A 30 g toy car climbs vertical plastic tubes on one driven wheel, and this tyre provides all of its traction.
- Hub: groove 22.8 mm across its floor and 3.6 mm wide; flanges 23.8 mm across, 5.6 mm over both.
- Diameter when fitted: 26.2 mm.
- Fixed walls stand 3.2 mm to each side of the wheel's mid-plane.
- Pressed on the wall with about 1 N; it must pull 0.34 N there, also with household dust.
- The drive can give up to 15.4 mNm, just after charging. The tyre must not creep round the hub.
- Fitted by hand, without glue, and replaceable.
- Tube bore 36 to 38 mm; silicone grease is used nearby.
- 100,000 a year.

Pulling 0.34 N with 1 N of pressure needs a friction of 0.34, dust included. Soft natural rubber, 50 Shore A, is the choice for that, and silicone grease doesn't attack it. Forty-eight cross grooves, 0.5 mm wide and 0.25 mm deep, give dust somewhere to go.

With no glue, the tyre has to hold by its own tension. I mould it 0.3 mm smaller in radius than it runs, so the bead stretches 2.7 per cent into the groove. Over the whole section the stretch averages 2.5 per cent, and the cross grooves leave about 6.7 mm² of rubber to pull. Taking 2.2 MPa for the rubber and 0.6 for its friction on the hub, that holds about 16 mNm against the drive's 15.4, which is hardly a margin. The wall's 1 N, without which the tyre has nothing to drive against, adds about 7 mNm (0.6 x 1 N x 11.4 mm). This is to be tested.

A bead 3.6 mm wide and 0.5 mm high fills the groove. The tread above it is 4.8 mm wide and rests on both flanges, which keeps it from rolling over, and it stays 0.8 mm clear of the walls.

The part in CadQuery (millimetres):

```python
"""Tyre."""

import cadquery as cq

TYRE_R, TYRE_THICK, TYRE_WIDTH, TYRE_EDGE_R = 13.1, 1.7, 4.8, 0.5  # on the hub
STRETCH = 0.3  # the tyre is moulded this much smaller in radius, and is drawn as moulded
FREE_R = TYRE_R - STRETCH
TREADS, TREAD_WIDE, TREAD_DEEP = 48, 0.5, 0.25
HUB_R = 11.9
GROOVE_HALF = 1.8


def make_tyre():
    """Stretched 2.7% into the hub's groove, it grips by tension alone with about 16 mNm, hardly more than the drive's peak."""
    bead, shoulder, half = FREE_R - TYRE_THICK, HUB_R - STRETCH, TYRE_WIDTH / 2
    tyre = (
        cq.Workplane("XZ")
        .moveTo(bead, -GROOVE_HALF)
        .lineTo(shoulder, -GROOVE_HALF)
        .lineTo(shoulder, -half)
        .lineTo(FREE_R - TYRE_EDGE_R, -half)
        .tangentArcPoint((TYRE_EDGE_R, TYRE_EDGE_R))
        .lineTo(FREE_R, half - TYRE_EDGE_R)
        .tangentArcPoint((-TYRE_EDGE_R, TYRE_EDGE_R))
        .lineTo(shoulder, half)
        .lineTo(shoulder, GROOVE_HALF)
        .lineTo(bead, GROOVE_HALF)
        .close()
        .revolve(360, (0, 0, 0), (0, 1, 0))
    )
    treads = (
        cq.Workplane("XY")
        .polarArray(FREE_R, 0, 360, TREADS)
        .rect(2 * TREAD_DEEP, TREAD_WIDE)
        .extrude(TYRE_WIDTH, both=True)
    )
    return tyre.cut(treads)


result = make_tyre()
```
